In the quiet drive of a watch winder, a rubber belt from the motor turns this wheel, and the wheel turns the next gear.

Datum: the face of the lower boss on which the wheel runs.

- It turns freely on a fixed 2 mm steel pin, between the lower boss and an upper one at 8.3 mm.
- Belt: round cord, 1 mm, its middle at height 1.8. The motor pulley has a pitch diameter of 6 mm, and this stage must reduce 6 to 1.
- Next gear: acetal, 90 teeth, module 0.5, 20° pressure angle, profile shift −0.35. Its axis is 25 mm away and its teeth lie between heights 4.6 and 7.6. The reduction is 9 to 1.
- About 600 rpm, 6 hours a day, both ways. The motor gives at most 1.3 N mm.
- Greased once, for life. 40,000 a year.

Pulley and pinion in one moulding need no joint between them. I use PA6, because nylon runs better against the acetal gear than acetal would against itself.

Six to one from 6 mm gives a 36 mm pitch diameter. The groove has 40° flanks and a floor 0.9 mm below the cord's middle, so the cord wedges between the flanks and does not bottom. Slides in the mould form it. The rim is 3.6 mm high and passes 1 mm under the next gear. A recess from below leaves a 1.6 mm web, near the thickness of the rim's wall, so web and rim cool together and the rim stays round. The recess reaches in to a hub of 5.4 mm, which leaves a wall of 1.6 mm round the bore as well. A hub 8 mm across would have a wall 2.9 mm thick, which would cool last and might sink or distort the bore.

The pinion has 10 teeth, shifted out by 0.35 to match the gear and thicken the roots. They carry 1.3 × 6 / 2.5 = 3 N. At 4.4 mm long it overlaps the gear's face at both ends. The bore is 2.15 mm, and the total height of 8 mm leaves 0.3 mm of end play.

The model, in FreeCAD:

```python
"""Driven pulley."""

from math import acos, cos, pi, radians, sin, tan
import FreeCAD as App
import Part
from FreeCAD import Vector

PINION_TEETH = 10
FINE = 0.5
SHIFT = 0.35
BACKLASH = 0.12
LARGE_PULLEY = 36
CORD = 1
BELT_Z = 4.2
PULLEY_H = 3.6
VEE, VEE_DEEP = 40, 0.9  # the cord wedges between the groove's flanks, its middle this far over the floor
GROOVE, GROOVE_FLOOR = (CORD / cos(radians(VEE / 2)) + 2 * out * tan(radians(VEE / 2)) for out in (CORD, -VEE_DEEP))
PULLEY_Z, PULLEY_TOP = BELT_Z - PULLEY_H / 2, 10.4
WEB = 1.6
HUB_D = 5.4  # leaves a wall round the bore as thick as the web
PLAY = 0.15
PIN_D = 2


def gear(module, teeth, height):
    """20 degree involute teeth, one on +x. Pinions are shifted out; wheels are shifted in and carry the backlash."""
    shift, play = (SHIFT, 0) if teeth == PINION_TEETH else (-SHIFT, BACKLASH)
    pitch, angle = module * teeth / 2, radians(20)
    base, root, tip = pitch * cos(angle), pitch + module * (shift - 1.25), pitch + module * (shift + 1)
    half = (module * (pi / 2 + 2 * shift * tan(angle)) - play) / (2 * pitch) + tan(angle) - angle

    def flank(r, side, turn=0):
        roll = acos(min(1, base / r))
        a = side * (half - tan(roll) + roll) + turn
        return Vector(r * cos(a), r * sin(a), 0)

    low, step = max(root, base), 2 * pi / teeth
    middle = (low + tip) / 2
    edges = []
    for k in range(teeth):
        turn = k * step
        edges += [
            Part.Arc(flank(low, -1, turn), flank(middle, -1, turn), flank(tip, -1, turn)).toShape(),
            Part.makeLine(flank(tip, -1, turn), flank(tip, 1, turn)),
            Part.Arc(flank(tip, 1, turn), flank(middle, 1, turn), flank(low, 1, turn)).toShape(),
        ]
        gap = [flank(low, 1, turn)]
        if low > root:
            gap += [flank(root, 1, turn), flank(root, -1, turn + step)]
        gap.append(flank(low, -1, turn + step))
        edges += Part.makePolygon(gap).Edges
    return Part.Face(Part.Wire(edges)).extrude(Vector(0, 0, height))


def sheave(pitch_d):
    """A pulley blank with its groove, standing on z = 0."""
    floor, rim, middle = pitch_d / 2 - VEE_DEEP, pitch_d / 2 + CORD, PULLEY_H / 2
    outline = Part.makePolygon([
        Vector(0, 0, 0),
        Vector(rim, 0, 0),
        Vector(rim, 0, middle - GROOVE / 2),
        Vector(floor, 0, middle - GROOVE_FLOOR / 2),
        Vector(floor, 0, middle + GROOVE_FLOOR / 2),
        Vector(rim, 0, middle + GROOVE / 2),
        Vector(rim, 0, PULLEY_H),
        Vector(0, 0, PULLEY_H),
        Vector(0, 0, 0),
    ])
    return Part.Face(outline).revolve(Vector(0, 0, 0), Vector(0, 0, 1), 360)


def recess(outside, inside, depth):
    """Cores a wheel out between rim and hub."""
    ring = Part.makeCylinder(outside / 2, depth).cut(Part.makeCylinder(inside / 2, depth))
    return ring.makeFillet(0.5, [edge for edge in ring.Edges if edge.BoundBox.ZMin > depth / 2])


pinion = gear(FINE, PINION_TEETH, PULLEY_TOP - PULLEY_Z - PULLEY_H)
pinion.translate(Vector(0, 0, PULLEY_H))

pulley = (
    sheave(LARGE_PULLEY)
    .cut(recess(LARGE_PULLEY - 2 * (VEE_DEEP + WEB), HUB_D, PULLEY_H - WEB))
    .fuse(pinion)
    .cut(Part.makeCylinder((PIN_D + PLAY) / 2, PULLEY_TOP - PULLEY_Z))
    .removeSplitter()
)

result = pulley
Part.show(result)
```
